Design the fork that joins a mower's front castor wheel to its swivel stem, for 40,000 a year. The wheel has a radius of 35 mm and is 28.6 mm wide with its spacers; its 7.96 mm axle lies 35 mm above the lawn and 18 mm behind the stem, which is 8 mm thick, reaches 16 mm down into the fork and has a 12 mm collar that rests on it 98 mm above the lawn. The castor swivels all round within a 56 mm radius, in wet grass, and must take 93 N upward or 130 N rearward at the axle.

I mould the fork in PA6-GF30, which is stiff and doesn't rust. The arms stand 29 mm apart at the axle, 0.2 mm clear of the spacers on each side. They are 3.6 mm thick there and 4.5 at the crown, which gives draft and puts the material where bending is greatest. The crown is 4 mm thick and clears the wheel by 5.

A 15 mm boss rises from it to the stem's collar. The rearward load tips the stem in its hole: 130 x 55 = 7.2 N m over 16 mm of length gives a peak pressure of about 22 MPa, which the material bears. Three gussets brace the boss, the longest toward the trailing wheel. Slides form the 8.1 mm axle holes. The stem's hole needs a closer fit than a drafted core gives, so it is moulded undersize and drilled to 7.938 mm.

The model, in build123d:

```python
"""Castor fork."""

from math import hypot, radians, tan
from build123d import *

DRAFT = 1
RIB_DRAFT = 0.6
SIDES = (1, -1)
DOWN = (0, 0, -1)
TRAIL = 18
CASTOR_R = 35
FORK_Z, FORK_GAP, FORK_T, FORK_CROWN = 79, 29, 3.6, 4
STEM_HOLE = 7.938  # a 5/16 inch drill
COLLAR_Z = 98


def outline(points, blends):
    """The edges round the points. A blend rounds that corner over its length; None makes the point pull a curve."""
    count = len(points)
    corners = [i for i in range(count) if blends[i] is not None]

    def beside(i, step):
        leg = points[(i + step) % count] - points[i]
        return points[i] + leg.normalized() * min(blends[i], 0.45 * leg.length)

    edges = []
    for a, b in zip(corners, corners[1:] + corners[:1]):
        if blends[a]:
            edges.append(Edge.make_bezier(beside(a, -1), points[a], beside(a, 1)))
        pulls = [points[(a + k) % count] for k in range(1, (b - a) % count)]
        edges.append(Edge.make_bezier(beside(a, 1), *pulls, beside(b, -1)) if pulls else Edge.make_line(beside(a, 1), beside(b, -1)))
    return edges


def inset(points, walls):
    """A flat polygon with each side moved inward by its wall."""
    sides = [(q - p).normalized() for p, q in zip(points, points[1:] + points[:1])]
    normal = sum((p.cross(q) for p, q in zip(points, points[1:] + points[:1])), Vector()).normalized()
    moved = []
    for i, point in enumerate(points):
        a, b, before, after = normal.cross(sides[i - 1]), normal.cross(sides[i]), walls[i - 1], walls[i]
        c = a.dot(b)
        moved.append(point + ((a + b).normalized() * ((before + after) / 2) if c > 0.97 else (a * (before - c * after) + b * (after - c * before)) / (1 - c * c)))
    return moved


def facet(a, b):
    """The face ruled between two edges; a true plane where they lie in one."""
    corners = [a @ 0, a @ 1, b @ 1, b @ 0]
    twist = (corners[1] - corners[0]).cross(corners[3] - corners[0]).normalized().dot(corners[2] - corners[0])
    flat = a.geom_type == b.geom_type == GeomType.LINE and abs(twist) < 1e-7
    return Face(Wire.make_polygon(corners)) if flat else Face.make_surface_from_curves(a, b)


def skin(sections, blends, wall=0, ruled=False):
    """A solid lofted through polygons; with a wall, the solid that lies so far inside it."""
    sections = [[Vector(p) for p in section] for section in sections]
    blends = blends if isinstance(blends, list) else [blends] * len(sections[0])
    wires = []
    for k, points in enumerate(sections):
        if wall:
            before, after, walls = sections[max(k - 1, 0)], sections[min(k + 1, len(sections) - 1)], []
            normal = sum((p.cross(q) for p, q in zip(points, points[1:] + points[:1])), Vector()).normalized()
            for i in range(len(points)):
                j = (i + 1) % len(points)
                along = after[i] + after[j] - before[i] - before[j]
                walls.append(wall * hypot(1, along.dot(normal.cross(points[j] - points[i]).normalized()) / along.dot(normal)))
            points = inset(points, walls)
        wires.append(outline(points, blends))
    if not ruled:
        return Solid.make_loft([Wire(edges) for edges in wires])
    sides = [facet(a, b) for near, far in zip(wires, wires[1:]) for a, b in zip(near, far)]
    return Solid(Shell([Face(Wire(wires[0])), *sides, Face(Wire(wires[-1]))]))


def both(half):
    """The whole of a symmetric outline, or of its list of blends, from the left half."""
    return list(half) + [(-p[0], *p[1:]) if isinstance(p, tuple) else p for p in reversed(half)]


def at_x(x, points):
    return [(x, y, z) for y, z in points]


def at_y(y, points):
    return [(x, y, z) for x, z in points]


def at_z(z, points):
    return [(x, y, z) for x, y in points]


def prism(points, way, draft=0, blends=0, wall=0):
    """A polygon drawn out along a way; with draft it narrows as it goes."""
    points, way = [Vector(p) for p in points], Vector(way)
    far = inset([p + way for p in points], [way.length * tan(radians(draft))] * len(points))
    return skin([points, far], blends, wall, ruled=True)


def block(x0, x1, y0, y1, z0, z1, draft=0, blends=0):
    """A box that narrows from z0 to z1."""
    return prism(at_z(z0, [(x0, y0), (x1, y0), (x1, y1), (x0, y1)]), (0, 0, z1 - z0), draft, blends)


def peg(at, way, d, length, draft=0):
    """A round boss or core pin of diameter d at its start; with draft it widens as it goes."""
    place = Plane(at, z_dir=way)
    return Solid.make_cone(d / 2, d / 2 + length * tan(radians(draft)), length, place) if draft else Solid.make_cylinder(d / 2, length, place)


half, foot = FORK_GAP / 2, CASTOR_R - 9
with BuildPart() as fork:
    add(prism(at_x(-25, [(-12, FORK_Z), (-11.5, FORK_Z - 7), (TRAIL - 10, foot), (TRAIL + 9, foot), (TRAIL + 12, FORK_Z)]), (50, 0, 0), 0, [0, 3, 7, 7, 0]))
    add(block(-half - FORK_T - 0.45, half + FORK_T + 0.45, -30, 50, FORK_Z, foot - 1, RIB_DRAFT), mode=Mode.INTERSECT)
    add(prism(at_y(-30, both([(half + 0.1, foot - 2), (half - 0.45, FORK_Z - FORK_CROWN)])), (0, 80, 0), 0, both([0, 3])), mode=Mode.SUBTRACT)
    add(peg((0, 0, COLLAR_Z), DOWN, 15, COLLAR_Z - FORK_Z, DRAFT))
    for length, angle in ((17, 0), (17, 180), (28, 90)):
        gusset = [(6, FORK_Z), (length, FORK_Z), (length, FORK_Z + 1), (6, COLLAR_Z - 2)]
        add(skin([[(r, s * (1.4 - (z - FORK_Z) * 0.015), z) for r, z in gusset] for s in SIDES], 0, ruled=True).rotate(Axis.Z, angle))
    add([peg((0, 0, COLLAR_Z), DOWN, STEM_HOLE, COLLAR_Z - FORK_Z + FORK_CROWN), peg((-25, TRAIL, CASTOR_R), (1, 0, 0), 8.1, 50)], mode=Mode.SUBTRACT)

result = fork.part
```
